Please design the latch for the safety arch that keeps a rotor from jumping out of our balancing machine. It must snap shut as the arch closes and open under one thumb from the front.

Everything is measured from the axis of its 5 mm pin.

- **Arch:** the pin crosses a slit 8.5 mm wide, with its end wall 13 mm behind the pin. The arch's front edge is 12 mm in front.
- **Spring:** it pushes forward with 15 N, 15 mm above the pin. It is 20 mm long as fitted, from a seat 27 mm behind the pin. Free, it is 26 mm long.
- **Catch:** a fixed nose 6 mm thick. Its underside is 26 mm below the pin, from 0.5 to 7 mm behind it. Its top slopes up from 24 mm below at the front edge to 16 mm below, 8 mm behind.

A jumping rotor pulls with 245 N between pin and catch. Oil and dust are normal. Two per machine makes 200 a year.

A flat lever does all of this, so the hook is laser-cut from 8 mm S355 plate and its pin hole reamed to 5.1 mm.

The tooth lies 26.5 mm below the pin and reaches 5.5 mm under the nose. A 4 mm bevel on its tip meets the nose's slope when the arch comes down. A heel touches the slit's wall and stops the spring from pushing the tooth too far for that.

The nose's front edge is only 0.5 mm behind the pin. There the pull opens the hook with just 245 × 0.5 ≈ 0.12 N m, against the spring's 15 × 15 ≈ 0.23 N m. The throat above the tooth is 7.3 mm wide and sees about 32 MPa from bending and pull.

The thumb tab stands 5 mm out of the arch's front edge. At its upper edge, 24 mm above the pin, it takes 15 × 15 / 24 ≈ 9 N to start. The spring gains 15 / 6 = 2.5 N per millimetre and is 3.3 mm shorter when the tooth leaves the nose, at about 12°. The thumb then needs about 23 × 15 / 24 ≈ 14 N. The hook's back has 6 mm to the wall, a swing of about 16°, which brings the tooth 2 mm clear.

The part in FreeCAD (millimetres):

```python
"""Hook."""

import math

import FreeCAD as App
import Part
from FreeCAD import Vector

TONGUE_T = 8
HOOK = (-146, 511)
HOOK_WALL = -133
X = Vector(1, 0, 0)


def outline(corners, x):
    """Face through corners (y, z) or (y, z, radius) at x."""
    points = [Vector(x, c[0], c[1]) for c in corners]
    ends = []
    arcs = []
    for i, corner in enumerate(corners):
        p = points[i]
        if len(corner) == 2:
            ends.append((p, p))
            arcs.append(None)
            continue
        radius = corner[2]
        before = (points[i - 1] - p).normalize()
        after = (points[(i + 1) % len(points)] - p).normalize()
        half = before.getAngle(after) / 2
        setback = radius / math.tan(half)
        start = p + before * setback
        end = p + after * setback
        middle = p + (before + after).normalize() * (radius / math.sin(half) - radius)
        ends.append((start, end))
        arcs.append(Part.Arc(start, middle, end).toShape())

    edges = []
    for i, arc in enumerate(arcs):
        if arc:
            edges.append(arc)
        edges.append(Part.LineSegment(ends[i][1], ends[(i + 1) % len(ends)][0]).toShape())
    return Part.Face(Part.Wire(edges))


def make_hook():
    """Latch about its pin: a thumb on the tab swings the tooth from under the catch. Its heel rests on the slit's end wall, so that the tooth meets the nose's slope."""
    heel = HOOK_WALL - HOOK[0]
    profile = outline([(-12, -32, 3), (2, -32), (6, -28), (6, -26.5), (-4, -26.5, 1.5), (3, -11, 2), (heel, -11), (heel, -6), (7, 0, 2),
                       (7, 24, 2), (-17, 24, 2), (-17, 15, 2), (-7, 9, 3)], -TONGUE_T / 2)
    hook = profile.extrude(X * TONGUE_T)
    return hook.cut(Part.makeCylinder(5.1 / 2, TONGUE_T, Vector(-TONGUE_T / 2, 0, 0), X))


result = make_hook()
Part.show(result)
```
